Behind a floor-washing robot a squeegee sucks up the water between two rubber blades. This is the front one. It has to let the water in while it keeps the suction up.

- It stands in a curved slot 2.4 mm wide, whose front wall has a radius of 1,135 mm. The slot's roof is 53 mm above the floor.
- Its ends reach 370 mm to each side of the middle, measured straight across.
- An inner core backs it down to 16 mm above the floor. Below that it is free to bend.
- The air leaves through one 26 mm bore in the middle. Suction is at most 15 kPa.
- Between the two blades the ends are open. The narrowest place is under each end of the core, 12.5 mm wide and 16 mm high.
- It drags over wet, gritty floors and is a wearing part.
- 300 a year for new machines, and spares.

I make it as a flat strip and let the slot bend it: over a radius of 1,135 mm, 3 mm rubber curves easily. It is die-cut from natural-rubber sheet, which stands up to wet abrasion, and a spare ships flat.

The sheet is 3 mm thick, so a 2.4 mm slot squeezes it by a fifth and holds it without holes. The strip is 53 mm high, from the slot's roof to the floor. Measured along the curve it is about 754 mm long.

Water comes in through nine notches in the lower edge, each 6 mm wide and 7 mm high, about 79 mm apart. Together they open 9 × 42 = 378 mm². The bore behind them has 531 mm². But air also comes in between the blades' open ends, through 12.5 × 16 = 200 mm² at each. In all that is 778 mm², so the air runs slower at the floor than in the bore, and about half of it misses the notches. Whether enough is left there to pick up the water is to be tested. Without notches the blade would push the water ahead of it. How well they clear grit is to be tested.

The part in CadQuery (millimetres):

```python
"""Front blade, drawn bent as it stands in its slot, but not squeezed. x runs forward and z up from the floor; the slot's front wall crosses the middle at x = -192."""

from math import asin, cos, sin
import cadquery as cq

RUBBER_T = 3
SQUEEGEE_HALF = 370
FRONT_BLADE = (-192, 1135)
CASTING_Z = (11.5, 59)
CASTING_ROOF = 6

CASTING_TOP = CASTING_Z[1]
ROOF_Z = CASTING_TOP - CASTING_ROOF


def blade(shape, out):
    """A rubber strip with 12 mm straight ends, bent about the centre of the slot's curve."""
    radius, centre, end = shape[1] - out, shape[0] + shape[1], 12
    angle = asin(SQUEEGEE_HALF / radius) - end / radius
    inner, outer = radius - RUBBER_T / 2, radius + RUBBER_T / 2

    def point(r, along, side):
        x = -r * cos(angle) + along * sin(angle)
        y = r * sin(angle) + along * cos(angle)
        return (x, side * y)

    return (
        cq.Workplane("XY", origin=(centre, 0, 0))
        .moveTo(*point(outer, end, 1))
        .lineTo(*point(outer, 0, 1))
        .threePointArc((-outer, 0), point(outer, 0, -1))
        .lineTo(*point(outer, end, -1))
        .lineTo(*point(inner, end, -1))
        .lineTo(*point(inner, 0, -1))
        .threePointArc((-inner, 0), point(inner, 0, 1))
        .lineTo(*point(inner, end, 1))
        .close()
        .extrude(ROOF_Z)
    )


# notches let the water in
notches = (
    cq.Workplane("XY", origin=(sum(FRONT_BLADE), 0, -1))
    .polarArray(FRONT_BLADE[1], 180 - 16, 32, 9)
    .rect(18, 6)
    .extrude(8)
)

result = blade(FRONT_BLADE, -RUBBER_T / 2).cut(notches)
```
